A hot wire, 0.2 mm thick, grows 1.5 mm between cold and working heat. We need the spring that keeps it taut in a foam cutter and also feeds it 1.6 A.

It belongs at the front end of the wire, in the leg of a bow: a steel tube with a 16 mm bore. Datum: the centre of the leg's lower end. The wire is hooked on by hand 15 mm toward the other tip and 14 mm below the leg's end. An insulating sleeve lines the bore and will be slotted to suit. It offers a seat for an M3 screw 44 mm up the bore, which also clamps the supply's tag.

Pull: about 5 N cold, and never below 3.5 N hot. The spring must not touch the steel tube. 100 a year, so no special tools.

The pull may fall by 1.5 N while the wire grows 1.5 mm, so the spring may have 1 N/mm at most. It also has to conduct. A leaf of spring-hard phosphor bronze does both and fits the narrow bore.

Its blade is 7 x 0.8 mm and 52 mm long. The seat faces the other tip, so the wire pulls the leaf's root off it below the screw. The leaf therefore bends from the edge of the tag, 3 mm above the knee, and L is 55 mm. 3EI/L³ gives 0.59 N/mm. Formed 8° further than it sits, 7.3 mm at the toe, it would pull with 4.3 N cold but only 3.4 N hot, which is too little. It must be formed 9.5° further, 8.7 mm at the toe, which makes 5.1 N cold and 4.2 N hot. At the tag's edge the cold pull causes 5.1 x 55 / 0.75 = 374 MPa, which is why the strip must be spring hard.

Above the knee, a 12 mm root with a 3.4 mm hole takes the screw. At the bottom the toe turns out by 90° and reaches 16 mm from the leg's axis. The wire goes through a 2 mm eye and round the 1.5 mm web in front of it.

The blank is laser cut along the grain and bent over a mandrel, at an inner radius of twice the thickness.

The part in OpenSCAD (millimetres):

```openscad
// Wire spring. Origin at the centre of the leg's lower end, z up the leg, which leans by 2 degrees, y toward the other tip. Drawn as it sits under the wire's pull, not as it is formed. It tensions the wire and carries its current.

$fn = 96;

CLEAR_3 = 3.4;
BOW_SPLAY = 2;
CAP_FLOOR = 12;
WIRE_D = 0.2;
TERMINAL_FLANGE = [8, 2.2];
LEAF_W = 7;
LEAF_T = 0.8;
LEAF_R = 1.6;
LEAF_L = 52;
LEAF_Y = 1;
LEAF_ROOT = 12;
LEAF_SCREW = 6;
LEAF_KINK = 6;
LEAF_TOE = 16;
LEAF_EYE_Y = 13.5;
LEAF_EYE_D = 2;
SOLDER_TAG_T = 0.3;
WIRE_DROP = CAP_FLOOR + TERMINAL_FLANGE[1] + SOLDER_TAG_T + WIRE_D / 2;
TOE_WEB = LEAF_TOE - LEAF_EYE_Y - LEAF_EYE_D / 2;  // the wire's loop goes round it
LOOP_Y = LEAF_TOE - TOE_WEB / 2;
TOE_Z = (LOOP_Y * sin(BOW_SPLAY) - WIRE_DROP) / cos(BOW_SPLAY);  // so that the wire is level

bend_r = LEAF_R + LEAF_T / 2;  // at the middle of the thickness
toe_r = LEAF_TOE - LEAF_EYE_Y;

function arc(c, r, from, to, steps) =
    [for (i = [0:steps]) let (a = from + (to - from) * i / steps) c + r * [cos(a), sin(a)]];

// One face of the leaf in y and z, from toe to root, d away from the middle of the thickness
function face(d) = concat(
    [[LEAF_TOE, TOE_Z - d]],
    arc([LEAF_Y + bend_r, TOE_Z + bend_r], bend_r + d, 270, 180, 24),
    arc([LEAF_Y - bend_r, TOE_Z + LEAF_L - bend_r * tan(LEAF_KINK / 2)], bend_r - d, 0, LEAF_KINK, 4),
    [[LEAF_Y, TOE_Z + LEAF_L]
        + LEAF_ROOT * [-sin(LEAF_KINK), cos(LEAF_KINK)]
        - d * [cos(LEAF_KINK), sin(LEAF_KINK)]]
);

function reversed(v) = [for (i = [len(v) - 1:-1:0]) v[i]];

// The leaf's root runs along its z
module leaf_knee() {
    translate([0, LEAF_Y, TOE_Z + LEAF_L]) rotate([LEAF_KINK, 0, 0]) children();
}

// The blade is drawn straight, though it bows by 1.4 as it pulls
module blade() {
    rotate([90, 0, 90])
        linear_extrude(LEAF_W + 2, center = true)
            polygon(concat(face(-LEAF_T / 2), reversed(face(LEAF_T / 2))));
}

// The leaf's outline from above, with the toe's rounded corners
module outline() {
    hull() {
        for (x = [-1, 1])
            translate([x * (LEAF_W / 2 - toe_r), LEAF_EYE_Y]) circle(toe_r);
        translate([-LEAF_W / 2, -LEAF_ROOT]) square([LEAF_W, LEAF_ROOT]);
    }
}

module leaf() {
    difference() {
        intersection() {
            blade();
            translate([0, 0, TOE_Z - LEAF_T])
                linear_extrude(LEAF_L + LEAF_ROOT + 2 * LEAF_T) outline();
        }
        translate([0, LEAF_EYE_Y, TOE_Z])
            cylinder(d = LEAF_EYE_D, h = 2 * LEAF_T, center = true);
        leaf_knee()
            translate([0, 0, LEAF_SCREW]) rotate([90, 0, 0])
                cylinder(d = CLEAR_3, h = 4 * LEAF_T, center = true);
    }
}

leaf();
```
